One end of a mobile robot's cabinet needs an outer wall that also carries its cooling fans. The wall stands on a floor of 970 x 800 mm with 80 mm corner radii and follows that outline round one end, back to 1 mm from a 600 mm wide door centred on each long side. Its top meets a horizontal plate 215.5 mm above the floor. Two 120 mm fans lie against the inside, centred 105 mm above the floor and 170 mm each side of the middle, with M4 threads on a 105 mm square; fingers must not reach the blades, which begin 4 mm behind the fans' front. A camera on a bracket, about 0.6 kg together and centred some 75 mm out, is screwed on from outside by two M5 screws 188 mm up, 20 mm each side of the middle. Its cable needs an 18 mm bushing 110 mm up. Indoor use, 100 a year.

The wall is one strip of 1.5 mm DC01, about 1,100 mm long when flat. All openings are laser-cut first, then the two corners are rolled. One strip leaves no vertical seam to grind. The fans end 230 mm from the middle and the corners begin at 320 mm, so no opening lies in a bend.

Each fan has a grille cut straight into the sheet: thirteen slots of 88 x 4 mm with 3 mm bars. A 6 mm slot would stop a finger but let a fingertip in, and ISO 13857 asks for 10 mm from such a slot to the danger. The blades turn only 5.5 mm behind the wall's outside, 4.5 mm too near for that; from a 4 mm slot 2 mm is enough. The gap to the blades must still be tested on the real fan. The slots open 4,580 mm² per fan, about half of the ring that a fan of this size blows through. The fan holes are 4.5 mm for M4.

For the camera there are two 6.4 mm holes for pressed-in M5 nuts, because 1.5 mm sheet is too thin for a thread and the bracket is fitted from outside. The 18 mm hole takes the cable's bushing.

The part in CadQuery (millimetres):

```python
"""Fan shell. z = 0 is the ground, 350 mm below the cabinet's floor; x = y = 0 is the middle of that floor, and +x points to the fans' end."""

import cadquery as cq

DECK_W = 800
DECK_Z = 680
CORNER_R = 80
BASE_L = 970
CABINET_Z = 350
CLEAR = {2.5: 2.9, 3: 3.4, 4: 4.5, 5: 5.5, 6: 6.6, 8: 9, 10: 11}
RIVET_NUT_HEAD = 1
CLINCH_HOLE = 6.4
SHEET, PANEL_GAP = 1.5, 1
STRIP_HOLE_D = 18
DECK_T, DOOR_W = 12, 600
TUBE = 40
RAIL_H = 60
RAIL_Z = DECK_Z - DECK_T - RAIL_H
RIM_Z = RAIL_Z - TUBE - RIVET_NUT_HEAD - SHEET
FAN_HOLES = 105
FAN_Y = 170
FAN_Z = 455
SIGHT_Z = 510
SIGHT_CABLE_Z = 460
SIGHT_WALL_SCREWS = [(k * 20, 28) for k in (-1, 1)]


def end_wall(y, z):
    """Workplane on the outside of the +x wall."""
    return cq.Workplane("YZ", origin=(BASE_L / 2, y, z))


def wrap(length, width, radius, start, z0, z1):
    """Sheet rolled round the +x end of an outline, from x = start on."""
    return (
        cq.Workplane("XY", origin=(start, 0, z0))
        .box(length / 2 - start, width, z1 - z0, centered=(False, True, False))
        .edges(">X and |Z")
        .fillet(radius)
        .faces("<X or |Z")
        .shell(-SHEET)
    )


def make_cabinet_shell():
    return (
        wrap(BASE_L, DECK_W, CORNER_R, DOOR_W / 2 + PANEL_GAP, CABINET_Z, RIM_Z)
        .copyWorkplane(end_wall(0, SIGHT_Z))
        .pushPoints(SIGHT_WALL_SCREWS)
        .hole(CLINCH_HOLE, SHEET)
        .copyWorkplane(end_wall(0, SIGHT_CABLE_Z))
        .pushPoints([(0, 0)])
        .hole(STRIP_HOLE_D, SHEET)
    )


shell = make_cabinet_shell()
for y in (-FAN_Y, FAN_Y):  # fan grilles; slots wider than 4 would let a fingertip reach the blades
    shell = (
        shell.copyWorkplane(end_wall(y, FAN_Z))
        .rarray(1, 7, 1, 13)
        .rect(88, 4)
        .cutBlind(-5)
        .copyWorkplane(end_wall(y, FAN_Z))
        .rarray(FAN_HOLES, FAN_HOLES, 2, 2)
        .hole(CLEAR[4], SHEET)
    )

result = shell
```
